A robot wheel overhangs its two bearings and is driven through a coupling. Design the shaft that links them.

Positions are from the inner end of the coupling's bore, outward:
- coupling: bore 12 mm, 0 to 13.5 mm, keyway for a 4 mm key;
- bearing 6001 (bore 12): 15.5 to 23.5 mm; takes thrust both ways;
- bearing 6002 (bore 15): 29 to 38 mm; free to slide in its housing, so the shaft must locate it;
- wheel hub: bore 12 mm with a 0.7 mm chamfer at its inner end, 67.5 to 87.5 mm, keyway for a 4 mm key, held by an M5 end screw and washer;
- wheel's middle: 84 mm.

Loads: 200 N up at the wheel, 120 N sideways at the floor 76 mm below the axis, and up to 9 N m of torque.

The wheel must come off without disturbing the bearings. Dry indoor use; 1,200 a year.

The load turns round the shaft at every revolution, so I use C45 steel, turned, with the bearing journals ground.

The diameters step up from the inner end: 12 mm for coupling and inner bearing, 15 mm for the outer bearing, then a 19 mm collar. The inner bearing sits between the step to the 14.8 mm waist and a circlip, which holds the shaft both ways. The outer bearing is pressed against the collar.

From the collar to the hub the shaft stays 15 mm. The step down to 12 mm is the hub's shoulder and also the most stressed section: 200 × 16.5 + 120 × 76 = 12.4 N m over 168 mm³ gives 74 MPa in bending before the keyway is counted, so the corner has a 0.6 mm fillet. The collar's corner towards the wheel has 1.5 mm. The corners that the two bearings seat against have 0.2 mm, which clears the bearings' 0.3 mm chamfers. The collar's carries 200 × 46 + 120 × 76 = 18.3 N m, or 55 MPa, which a sharp corner would multiply, and a grinding wheel leaves no sharp corner.

The shaft ends 0.5 mm inside the hub's bore, so the end screw clamps the hub and not the shaft. Keyways are 10 and 16 mm long.

The part in CadQuery (millimetres):

```python
"""Wheel shaft, z outward from its inner end, which lies 0.5 mm inside the coupling's bore.

The places among the constants count from the robot's middle, 227 mm inward of the bore's inner end; only WHEEL_FACE and HUB_START count from the wheel's middle.
"""

import math
import cadquery as cq

TRACK = 622
LEAD_IN = 0.5
PITCH = {2: 0.4, 2.5: 0.45, 3: 0.5, 4: 0.7, 5: 0.8, 6: 1, 10: 1.5}
DRILL_POINT = 140
FRAME_W = 530
BLOCK_T = 24
BLOCK_FACE = FRAME_W / 2 - BLOCK_T
BLOCK_LIP = 1.5
BEARING_BORE = 12
BEARING_W = 8
JOURNAL_D = 12.01
MAIN_W = 9
MAIN_JOURNAL_D = 15.01
SHAFT_GROOVE_D = 11.5
SHAFT_GROOVE_W = 1.1
BEARING_AT = BLOCK_FACE + BLOCK_LIP
BORE_CLIP_AT = BEARING_AT + BEARING_W  # the housing holds the inner bearing between a lip and a circlip of its own, so it takes the thrust both ways
SHAFT_START, SHAFT_L = 227.5, 86.5
SHANK_D = 15  # bare between block and wheel
SLIP_D, WAIST_D, HUB_FILLET = 11.97, 14.8, 0.6  # the first is 12 f7
COLLAR_D, COLLAR_L, COLLAR_FILLET = 19, 2, 1.5
SEAT_FILLET = 0.2  # where the bearings seat; clears their 0.3 mm chamfers
COLLAR_AT = FRAME_W / 2
MAIN_AT = COLLAR_AT - MAIN_W
SHAFT_TAP = 12
KEY_W = 4
KEY_DEPTH = 2.5
COUPLING_KEY, HUB_KEY = (234, 10), (304.5, 16)  # middle and length
PLATE_T = 1.5
BOSS_H = 15
WHEEL_FACE = BOSS_H + PLATE_T
HUB_START = -WHEEL_FACE


def drill_depth(d, depth):
    return depth + 3 * PITCH[d]


def tapped_hole(d, depth):
    """The room of a blind tapped hole, from z = 0 down."""
    core, deep = (d - PITCH[d]) / 2, drill_depth(d, depth)
    return (
        cq.Workplane("XZ")
        .polyline([(0, 0), (0, -deep - core / math.tan(math.radians(DRILL_POINT / 2))), (core, -deep), (core, -depth), (d / 2, -depth), (d / 2, 0)])
        .close()
        .revolve(360, (0, 0, 0), (0, 1, 0))
    )


SHAFT_STEPS = [at - SHAFT_START for at in (BEARING_AT, BORE_CLIP_AT, MAIN_AT, COLLAR_AT, TRACK / 2 + HUB_START)]  # from the inner end


def shaft_outline():
    """Diameter and length from the inner end of the wheel shaft, corner by corner."""
    groove, waist, main, collar, hub = SHAFT_STEPS
    return [(SLIP_D - 2 * LEAD_IN, 0), (SLIP_D, LEAD_IN), (SLIP_D, groove - SHAFT_GROOVE_W), (SHAFT_GROOVE_D, groove - SHAFT_GROOVE_W), (SHAFT_GROOVE_D, groove),
            (JOURNAL_D, groove), (JOURNAL_D, waist), (WAIST_D, waist), (WAIST_D, main - LEAD_IN), (MAIN_JOURNAL_D, main), (MAIN_JOURNAL_D, collar), (COLLAR_D, collar),
            (COLLAR_D, collar + COLLAR_L), (SHANK_D, collar + COLLAR_L), (SHANK_D, hub), (SLIP_D, hub), (SLIP_D, SHAFT_L - LEAD_IN), (SLIP_D - 2 * LEAD_IN, SHAFT_L)]


shaft = (
    cq.Workplane("XZ")
    .polyline([(0, 0), *[(d / 2, z) for d, z in shaft_outline()], (0, SHAFT_L)])
    .close()
    .revolve(360, (0, 0, 0), (0, 1, 0))
)
for d, z, radius in ((JOURNAL_D, SHAFT_STEPS[1], SEAT_FILLET), (MAIN_JOURNAL_D, SHAFT_STEPS[-2], SEAT_FILLET),
                     (SHANK_D, SHAFT_STEPS[-2] + COLLAR_L, COLLAR_FILLET), (SLIP_D, SHAFT_STEPS[-1], HUB_FILLET)):
    shaft = (
        shaft.edges("%CIRCLE")
        .filter(lambda e: abs(e.radius() - d / 2) < 1e-3 and abs(e.Center().z - z) < 1e-3)
        .fillet(radius)
    )
shaft = shaft.cut(tapped_hole(5, SHAFT_TAP).translate((0, 0, SHAFT_L)))
for middle, length in (COUPLING_KEY, HUB_KEY):
    keyway = (
        cq.Workplane("YZ", origin=(BEARING_BORE / 2 - KEY_DEPTH, 0, middle - SHAFT_START))
        .slot2D(length, KEY_W, 90)
        .extrude(KEY_W)
    )
    shaft = shaft.cut(keyway)

result = shaft
```
